Each cam of a rope cleat must snap shut by itself when the rope leaves it. This piece drives one cam from a pocket beneath it.

Datum: the cam's pivot axis; the left cam is described.

- It surrounds a post foot of up to 9.5 mm diameter. The pocket's nearest walls are at 6.7 mm radius, and the pocket is 3.8 mm deep.
- Fixed pin: 2.2 mm across, at radius 8.2, -165°.
- Moving pin: 2.2 mm across, at radius 9.5; at -58° with the cam shut, and 50° further clockwise when open.
- Torque toward shut: at least 5 N mm at the shut stop, at most 100 N mm fully open.
- The right cam is a mirror image; one part number for both is wanted.
- Immersed in salt water, cycled at every haul; two per cleat, 100,000 a year.

A torsion coil round the post fits the flat ring of space and can hook straight onto both pins. Opening the cam winds it tighter. Turned over, it works for the mirrored cam, so one part serves both.

I take spring-hard 316 wire for the salt water, 0.7 mm thick. Hooked on with the cam shut, it lies in 3.5 turns of 11.6 mm mean diameter. That leaves 0.55 mm to the walls. The coil still clears the post when it tightens. At 0.78 mm pitch the turns don't rub, and the coil is 3.4 mm high.

The rate is 185,000 x 0.7⁴ / (64 x 11.6 x 3.5) = 17 N mm per radian. Hooked on with 40° of wind-up, it gives 12 N mm shut and 27 N mm open. The bending stress is then 32 x 27 / (π x 0.7³) = 800 MPa, about half the wire's strength.

The model shows the spring free, as it is made. Made to its hooked-on shape, it would lie slack on the pins and give 0 N mm shut, where 5 is needed. So the free shape has 40° less coil, which is 3.4 turns of 12.0 mm mean diameter, with the same height, legs and hooks. At 12.7 mm across, the free coil still goes into the pocket, with more than 0.3 mm to the walls.

It is wound on a wire former, with an open hook bent to the pin's radius on each leg, then stress-relieved and passivated.

The model, in CadQuery:

```python
"""Spring. A torsion spring round the foot of the post, which the opening cam winds tighter. Turned over, it serves the right cam. Drawn free; hooked on with the cam shut, the coil has 40 degrees more wrap."""

from math import acos, cos, degrees, radians, sin
import cadquery as cq

pin_d = 2.2
drive_r = 9.5
shut_angle = -58
anchor_r = 8.2
anchor_angle = -165
wire_d, coil_r, coil_pitch, full_turns, hook_wrap, hook_tail = 0.7, 5.8, 0.78, 3, 45, 0.7  # the coil as hooked on, with the cam shut
preload = 40  # degrees by which the coil is wound up to hook it on


def polar(radius, angle):
    return cq.Vector(radius * cos(radians(angle)), radius * sin(radians(angle)), 0)


hook_r = (pin_d + wire_d) / 2
coil_start = anchor_angle - degrees(acos((coil_r + hook_r) / anchor_r))
coil_end = shut_angle + degrees(acos((coil_r + hook_r) / drive_r))
coil_wrap = 360 * full_turns + (coil_start - coil_end) % 360
coil_h = coil_pitch * coil_wrap / 360
legs = [(r ** 2 - (coil_r + hook_r) ** 2) ** 0.5 for r in (anchor_r, drive_r)]

# The free coil: the same length of wire in less wrap, so it is wider
free_wrap = coil_wrap - preload
free_r = coil_r * coil_wrap / free_wrap
free_pitch = 360 * coil_h / free_wrap


def leg_points(way, angle, length):
    """Corners of a leg and its hook, from the coil out to the tip of the wire."""
    foot = polar(free_r, angle) + cq.Vector(0, 0, way * coil_h / 2)
    bend = foot + polar(length, angle - 90 * way)
    chord = polar(2 * hook_r * sin(radians(hook_wrap / 2)), angle + (hook_wrap / 2 - 90) * way)
    hook_end = bend + chord
    tip = hook_end + polar(hook_tail, angle + (hook_wrap - 90) * way)
    return [foot, bend, hook_end, tip]


def leg_edges(a, b, c, d):
    """Two straight lengths of wire with a tangent arc between them."""
    return [
        cq.Edge.makeLine(a, b),
        cq.Edge.makeTangentArc(b, b - a, c),
        cq.Edge.makeLine(c, d),
    ]


anchor_leg = leg_points(-1, coil_start, legs[0])[::-1]
drive_leg = leg_points(1, coil_end + preload, legs[1])


def spring_path():
    """Centre line of the free spring's wire, about the left pivot: from the hook for the anchor pin round the coil to the hook for the drive pin."""
    coil = cq.Wire.makeHelix(
        free_pitch, coil_h, free_r, center=cq.Vector(0, 0, -coil_h / 2), lefthand=True
    ).rotate(cq.Vector(0, 0, 0), cq.Vector(0, 0, 1), coil_start)
    return cq.Wire.assembleEdges(leg_edges(*anchor_leg) + coil.Edges() + leg_edges(*drive_leg))


path = spring_path()
result = (
    cq.Workplane(cq.Plane(origin=anchor_leg[0], normal=anchor_leg[1] - anchor_leg[0]))
    .circle(wire_d / 2)
    .sweep(path, transition="transformed")
)
```
